Two of these side walls hold a toy robot's frame together and steady its cranks. Coordinates are y, rearward from the figure's face, and z, up from the table.

- All slots in the neighbours are 3.3 wide.
- Front plate, y = 0 to 3: slot 11 high at z = 45.5, and an open slot from z = 3 to 13.65 for a toe that shows in front.
- Back plate, y = 27 to 30: slot 11 high at z = 45.5.
- Base, z = 0 to 3: slots 8.3 long at y = -4 and 19, and a countersunk 2.2 hole at y = 7.5.
- Top plate, z = 79.5 to 82.5: slot 11 long at y = 15.
- A crank hub, 8.2 across here, turns at (15, 66.5) and presses with up to 103 N.
- A 6 mm spacer passes at (23.75, 45.9).
- A motor support's arm, 10.7 × 3, passes at (12.5, 39.2).
- Children assemble it with a screwdriver. 40,000 a year.

The 3.3 mm slots call for 3 mm plywood, and every feature lies in one plane, so the laser makes the whole piece. One shape serves left and right.

Tenons on all four edges lock the neighbours. The front and top ones have slits 1.5 mm wide, in which a 2.2 mm tapping screw bites 0.35 mm into each wall. A 1.3 mm slit at the bottom does the same for a 2 mm wood screw. No loose nuts are needed.

The hub runs in an 8.6 mm hole directly in the wood. Its 103 N over 8.2 × 3 mm averages 4 MPa, though a tilted hub will press harder on the edge.

The 6.2 mm spacer hole comes within 0.15 mm of the rear edge line. The rear tenon lies at the same height and puts almost 3 mm of wood behind it.

The toe is 10.5 mm high, reaches 11.5 mm ahead of the face and has a 10 mm radius on top.

CAD program (CadQuery, mm):

```python
"""Upright, drawn lying flat: X is the brief's y, Y is its z, and the plywood's thickness runs along Z."""

import cadquery as cq

PLY = 3
PLAY = 0.3  # a mortise over its tenon
MORTISE = 11
TENON = MORTISE - PLAY
TENON_L = PLY - 0.2  # short of the far face, so that the screw head clamps the plate
LEAD_IN = 0.4
BITE, TIP_ROOM = 0.35, 1  # a screw's thread in each wall of its slit, and the room beyond its tip
FRAME_SCREW = (2.2, 8)
FOOT_SCREW = (2, 12)
CHEST_Z, MOUTH_Z = 45.5, 81
SHAFT_Y, SHAFT_Z = 15, 66.5
GEARBOX_FOOT = 25.8
MOUNT_PITCH = 17.5
MOUNT_DOWN = 20.6
BACK_Y = 27
TOP_Z = MOUTH_Z - PLY / 2
TOE_L, TOE_H, TOE_R = 11.5, 10.5, 10
FOOT_TENON, FOOT_TENON_YS = 8, (-4, 19)
FOOT_SCREW_Y = sum(FOOT_TENON_YS) / 2
HEAD_SUNK = 0.2
CRADLE_Z = SHAFT_Z - GEARBOX_FOOT - PLY
ARM_Y, ARM_Z = 12.5, CRADLE_Z + PLY / 2  # the cradle's arms
GUIDE_Y, GUIDE_Z = SHAFT_Y + MOUNT_PITCH / 2, SHAFT_Z - MOUNT_DOWN
SPACER_HOLE = 6.2
HUB_HOLE = 8.6


def tenon(width, length=TENON_L):
    """A tenon that stands on the origin and points along +Y, with lead-in corners."""
    return (
        cq.Workplane("XY")
        .polyline([
            (-width / 2, 0),
            (width / 2, 0),
            (width / 2, length - LEAD_IN),
            (width / 2 - LEAD_IN, length),
            (-width / 2 + LEAD_IN, length),
            (-width / 2, length - LEAD_IN),
        ])
        .close()
        .extrude(PLY)
    )


def slit(size=FRAME_SCREW, head=PLY):
    """The slit that a screw cuts its thread in; the screw points along -Y from its head above the origin."""
    d, length = size
    return (
        cq.Workplane("XY")
        .center(0, head)
        .slot2D(2 * (length + TIP_ROOM), d - 2 * BITE, 90)
        .extrude(PLY)
    )


def place(shape, x, y, angle):
    """Turn a shape about the origin, then move it to (x, y)."""
    return shape.rotate((0, 0, 0), (0, 0, 1), angle).translate((x, y, 0))


toe = (
    cq.Workplane("XY")
    .box(TOE_L + PLY, TOE_H, PLY, centered=False)
    .edges("|Z").edges("<X and >Y").fillet(TOE_R)
    .translate((-TOE_L, PLY, 0))
)

upright = (
    cq.Workplane("XY")
    .box(BACK_Y - PLY, TOP_Z - PLY, PLY, centered=False)
    .translate((PLY, PLY, 0))
    .union(toe)
)

for x, y, angle in ((PLY, CHEST_Z, 90), (SHAFT_Y, TOP_Z, 0)):
    upright = upright.union(place(tenon(TENON), x, y, angle)).cut(place(slit(), x, y, angle))
upright = upright.union(place(tenon(TENON), BACK_Y, CHEST_Z, -90))

for y in FOOT_TENON_YS:
    upright = upright.union(place(tenon(FOOT_TENON), y, PLY, 180))
upright = upright.cut(place(slit(FOOT_SCREW, PLY - HEAD_SUNK), FOOT_SCREW_Y, PLY, 180))

openings = (
    cq.Workplane("XY")
    .moveTo(SHAFT_Y, SHAFT_Z).circle(HUB_HOLE / 2)  # outer bearing of the crank's hub
    .moveTo(GUIDE_Y, GUIDE_Z).circle(SPACER_HOLE / 2)  # seat of the guide rod's spacer
    .moveTo(ARM_Y, ARM_Z).rect(MORTISE, PLY + PLAY)  # for the cradle's arm
    .extrude(PLY)
)

result = upright.cut(openings)
```
